At the front and rear of a small quadcopter, this piece lies between the frame and the nuts that carry a circuit board. It also gives teams somewhere to tie a light numbered tag. Heights are from the frame's top face, distances from the craft's centre.

- Two M2 screws rise at 16.75 mm to each side and 16.75 mm forward, through 4.1 mm holes in the frame. The upper 1.5 mm of each hole is free for locating.
- An M2 nut, 4 mm across flats and 1.6 mm high, clamps the piece on each screw with about 75 N.
- The frame's rim under the piece is 3 mm wide and ends 21 mm from the centre. From its middle two 1.5 mm struts spread outward, at 32° to the rim.
- At the front, the floor of a battery cradle lies 3 mm down, against the frame's underside, and reaches 26.9 mm from the centre.
- The board rests on those nuts, and its edge is 20 mm from the centre.
- The tag's tie must be reached outside a canopy whose skirt stands 22 mm out and ends 8.3 mm up.
- A power plug at the rear limits the length to 28.5 mm from the centre.
- Propellers of 63 mm turn 16 mm up, about axes 43.1 mm to each side and 43.1 mm forward.
- 6,000 a year, without mould slides.

The piece is a bar with an eye, in glass-filled nylon, which creeps less under the nuts than plain nylon. A nut's chamfered face may be only 3.1 mm across, which leaves 3.7 mm² round the 2.2 mm hole, so 75 N gives up to about 20 MPa. That is about a fifth of the material's strength when moist.

The bar is 3 mm wide and 1.4 mm thick, and ends in two 6 mm bosses. Under each boss a 4 mm spigot, 1.2 mm long, enters the frame's hole and locates the piece before the screws go in.

The eye is 10.4 mm wide and 4.5 mm high, with 1 mm walls on three sides, and ends 28 mm from the centre. It stands taller than the board's underside, so it starts at 20.6 mm, 0.6 mm outside the board's edge. Its 8.3 x 5.7 mm opening runs vertically, along the mould's pull, which avoids a slide. Most of it lies outside the canopy, where a tie can be threaded. The struts cross under its inner corners, and at the front the cradle's floor blocks the way straight down, so there the tie turns out under the end wall, through the 3 mm between. A blade's tip passes about 15 mm from the eye: the tag and the loose end of its tie must reach less far than that, or a propeller can catch them.

CAD program (FreeCAD, mm):

```python
"""End piece. The front one; z = 0 is the frame's top face, and +y is forward from the craft's centre."""

import math

import FreeCAD as App
import Part
from FreeCAD import Vector

DRAFT = 1
M2_CLEAR = 2.2
HUB_W = 42
HUB_RIM = 3
SPIGOT_D = 4
SPIGOT_H = 1.2
STACK = 33.5  # square of the canopy and board screws
RAIL_BOSS_D, RAIL_BAR_T = 6, 1.4
LOOP_W, LOOP_END, LOOP_WALL, LOOP_H = 10.4, 28, 1, 4.5
BOARD_W = 40
COLUMNS = [(x * STACK / 2, y * STACK / 2) for x, y in ((1, 1), (-1, 1))]


def outline(width, y0, y1, z, radius=0):
    """Rectangle centred on x = 0, from y0 to y1, with rounded corners if a radius is given."""
    x = width / 2
    if not radius:
        return Part.makePolygon([
            Vector(-x, y0, z), Vector(x, y0, z), Vector(x, y1, z), Vector(-x, y1, z), Vector(-x, y0, z),
        ])
    centres = [
        (x - radius, y0 + radius, -90),
        (x - radius, y1 - radius, 0),
        (-x + radius, y1 - radius, 90),
        (-x + radius, y0 + radius, 180),
    ]
    arcs = []
    for cx, cy, start in centres:
        angles = [math.radians(start + a) for a in (0, 45, 90)]
        arcs.append([Vector(cx + radius * math.cos(a), cy + radius * math.sin(a), z) for a in angles])
    edges = []
    for i, points in enumerate(arcs):
        edges.append(Part.Arc(*points).toShape())
        edges.append(Part.LineSegment(points[2], arcs[(i + 1) % 4][0]).toShape())
    return Part.Wire(edges)


def tapered_block(width, y0, y1, z, height, taper, radius=0):
    """Block that narrows upwards by the taper angle on each side; a negative taper widens it."""
    inset = height * math.tan(math.radians(taper))
    bottom = outline(width, y0, y1, z, radius)
    top = outline(width - 2 * inset, y0 + inset, y1 - inset, z + height, radius - inset if radius else 0)
    return Part.makeLoft([bottom, top], True, True)


bar_y = (HUB_W - HUB_RIM) / 2
rail = tapered_block(STACK - 3, bar_y - HUB_RIM / 2, bar_y + HUB_RIM / 2, 0, RAIL_BAR_T, DRAFT)
boss_top_r = RAIL_BOSS_D / 2 - RAIL_BAR_T * math.tan(math.radians(DRAFT))
bosses = [Part.makeCone(RAIL_BOSS_D / 2, boss_top_r, RAIL_BAR_T, Vector(x, y, 0)) for x, y in COLUMNS]
spigots = [
    Part.makeCone(SPIGOT_D / 2 - 0.1, SPIGOT_D / 2, SPIGOT_H, Vector(x, y, -SPIGOT_H)) for x, y in COLUMNS
]
root = BOARD_W / 2 + 0.6
loop = tapered_block(LOOP_W, root, LOOP_END, 0, LOOP_H, 0.6)
rail = rail.multiFuse(bosses + spigots + [loop]).removeSplitter()

for x, y in COLUMNS:
    rail = rail.cut(Part.makeCylinder(M2_CLEAR / 2, SPIGOT_H + RAIL_BAR_T + 2, Vector(x, y, -SPIGOT_H - 1)))

rail = rail.cut(tapered_block(LOOP_W - 2 * LOOP_WALL, root - 0.2, root + 1.8, RAIL_BAR_T, LOOP_H, -0.6))
rail = rail.cut(
    tapered_block(LOOP_W - 2 * LOOP_WALL - 0.1, HUB_W / 2 + 0.3, LOOP_END - LOOP_WALL, 0, LOOP_H, -0.6, 0.3)
)

result = rail.removeSplitter()
Part.show(result)
```
